- Closes the top of a hollow upright on a height-adjustable conveyor and stops the carriage at its highest point.
- Datum: the upright's inner face and the middle of its width.
- Upright: 60 mm wide; its sides run back 35 mm, then an arc reaches 46 mm depth; corner radii 3 mm. Two M8 threads, 16 mm deep, at ±21 mm, 25 mm from the inner face.
- A 23 mm bore, centred 29 mm from the inner face, holds a gas spring. Its eye, 18 mm round and 10 mm thick, rises against this part.
- A slit in the inner face is open at the top, so that the spring's cross pin can enter.
- Upward force: 430 N from the spring with the conveyor's weight off it, plus 250 N from a person pushing.
- Within reach of hands, in dry, dusty halls.
- Yearly need: 600.

A flat plate does both jobs: it covers the bore, where the spring's eye strikes it, and it shuts the slit through which the cross pin could leave. I laser-cut it from 3 mm 5052 sheet, which needs no tool at 600 a year, then tumble and anodise it.

The thickness follows from the stop. The eye pushes with 680 N midway between screws 42 mm apart, so the plate bends with 680 x 42 / 4 = 7,140 N mm. At its middle it is 46 mm deep, which gives 46 x 3² / 6 = 69 mm³ and 103 MPa, a little over half of yield.

The outline repeats the upright's, with the same 3 mm corners, so no edge stands out to catch a hand. Two 8.5 mm holes take M8 screws.

The part in CadQuery (millimetres):

```python
"""Upright cap. The carriage's upper stop."""

import cadquery as cq

POST_W = 60
POST_SIDE = 35
POST_D = 46
POST_PORT_X = 21
POST_PORT_U = 25
POST_CAP_T = 3
SIDES = (-1, 1)  # of the middle of the upright's width

POST_PORTS = [(s * POST_PORT_X, POST_PORT_U) for s in SIDES]

cap = (
    cq.Workplane("XY")
    .moveTo(-POST_W / 2, POST_SIDE)
    .lineTo(-POST_W / 2, 0)
    .lineTo(POST_W / 2, 0)
    .lineTo(POST_W / 2, POST_SIDE)
    .threePointArc((0, POST_D), (-POST_W / 2, POST_SIDE))
    .close()
    .extrude(POST_CAP_T)
    .edges("|Z")
    .fillet(3)
    .faces(">Z")
    .workplane(origin=(0, 0, 0))
    .pushPoints(POST_PORTS)
    .hole(8.5)
)

result = cap
```
